Our rover's motor stands upright on the deck, with its shaft pointing down. We need the one-start worm for that shaft, which drives a gear on the axle; 20,000 a year.

Datum: the motor's mounting face, on the shaft's axis. The shaft is 2 mm across, knurled, and ends 12 mm below the datum. The deck reaches 2.5 mm below it. The axle crosses 13.5 mm below and 15.35 mm to one side. Its gear is PA6, with 50 straight teeth of module 0.5, 20° pressure angle and 1.5 mm width.

We fit the worm to the shaft first. Motor and worm then go down together through a 6.6 mm hole in the deck. The floor is 29.5 mm below the datum.

The motor runs at up to 4,000 rpm and stalls at 1.4 mN m. The gear pushes back along the shaft with about 2 N. There is no lubricant.

The hole in the deck decides the diameter: 6.5 mm passes through 6.6 mm. With module 0.5 that gives a pitch diameter of 5.5 mm, which suits the centre distance with 0.1 mm to spare.

Acetal slides well on PA6 without grease. The thread is moulded in a split tool and then tumbled to remove flash. A plain helix would catch on the steel where the halves meet, so there the groove is cut straight through, 0.02 mm wider on each flank and 0.1 mm deeper. The steel then draws clear, and the seam lies below the working flanks.

The worm is 10 mm long, from 5.8 to 15.8 mm below the motor's face. The upper 6.2 mm takes the shaft in a 1.98 mm bore with a small lead-in. A step to 1.4 mm stops the shaft and fixes the height. The gear meets the thread 1.5 mm below the shaft's end, where the narrower bore leaves a thicker wall. Both ends are chamfered by 0.5 mm.

The part in build123d (millimetres):

```python
"""Worm. One start, right hand, module 0.5. z = 0 is its lower end, 15.8 mm below the motor's mounting face, and z points up; a groove faces +x at the height of the axle, z = 2.3."""

import math
from build123d import *

ply = 2.5  # the deck's nominal thickness
wheel_d = 32
axle_z = wheel_d / 2
bore_lead = 0.3
axle_drop = 11
deck_z = axle_z + axle_drop
deck_top = deck_z + ply
module, pressure_angle = 0.5, 20
worm_d, worm_l, worm_backlash, worm_below_axle = 6.5, 10, 0.1, 2.3
worm_bore, worm_core_d = 1.98, 1.4  # the bore that takes the shaft, and the narrower one below the step
flank_relief, root_relief = 0.02, 0.1  # where the worm's mould parts
worm_lead = math.pi * module
worm_z = axle_z - worm_below_axle
motor_shaft_l = 12


def tan(angle):
    return math.tan(math.radians(angle))


pitch_r = worm_d / 2 - module
root_r, out_r = pitch_r - 1.25 * module, worm_d / 2 + 0.1
half_gap = lambda r: (worm_lead / 2 + worm_backlash) / 2 + (r - pitch_r) * tan(pressure_angle)
shaft_end = deck_top - motor_shaft_l - worm_z
with BuildPart() as turn:
    with BuildLine() as path:
        Helix(worm_lead, worm_lead, pitch_r)
    with BuildSketch(Plane.XZ):
        Polygon((root_r, -half_gap(root_r)), (out_r, -half_gap(out_r)), (out_r, half_gap(out_r)), (root_r, half_gap(root_r)), align=None)
    sweep(path=path.wire(), is_frenet=True)
# Where the mould parts, the groove is cut straight through along the pull: the steel draws clear, and the seam lies below the flanks
floor_r = root_r - root_relief
with BuildPart() as relief:
    with BuildSketch(Plane.XZ):
        Polygon(*[(r, s * (half_gap(r) + flank_relief)) for r, s in ((floor_r, -1), (out_r, -1), (out_r, 1), (floor_r, 1))], align=None)
    extrude(amount=worm_d / 2, both=True)
with BuildPart() as worm:
    with BuildSketch(Plane.XZ):
        Polygon((worm_core_d / 2, 0), (worm_d / 2 - module, 0), (worm_d / 2, module), (worm_d / 2, worm_l - module), (worm_d / 2 - module, worm_l), (worm_bore / 2 + bore_lead, worm_l),
                (worm_bore / 2, worm_l - bore_lead), (worm_bore / 2, shaft_end), (worm_core_d / 2, shaft_end), align=None)
    revolve(axis=Axis.Z)
    for k in range(-3, math.ceil((worm_l - worm_below_axle) / worm_lead) + 1):
        with Locations(Location((0, 0, worm_below_axle + (k + 0.1) * worm_lead), 36)):
            add(turn.part, mode=Mode.SUBTRACT)
    for k in range(-3, 2 * math.ceil((worm_l - worm_below_axle) / worm_lead) + 1):
        with Locations(Location((0, 0, worm_below_axle + k * worm_lead / 2), 180 * k)):
            add(relief.part, mode=Mode.SUBTRACT)

result = worm.part
```
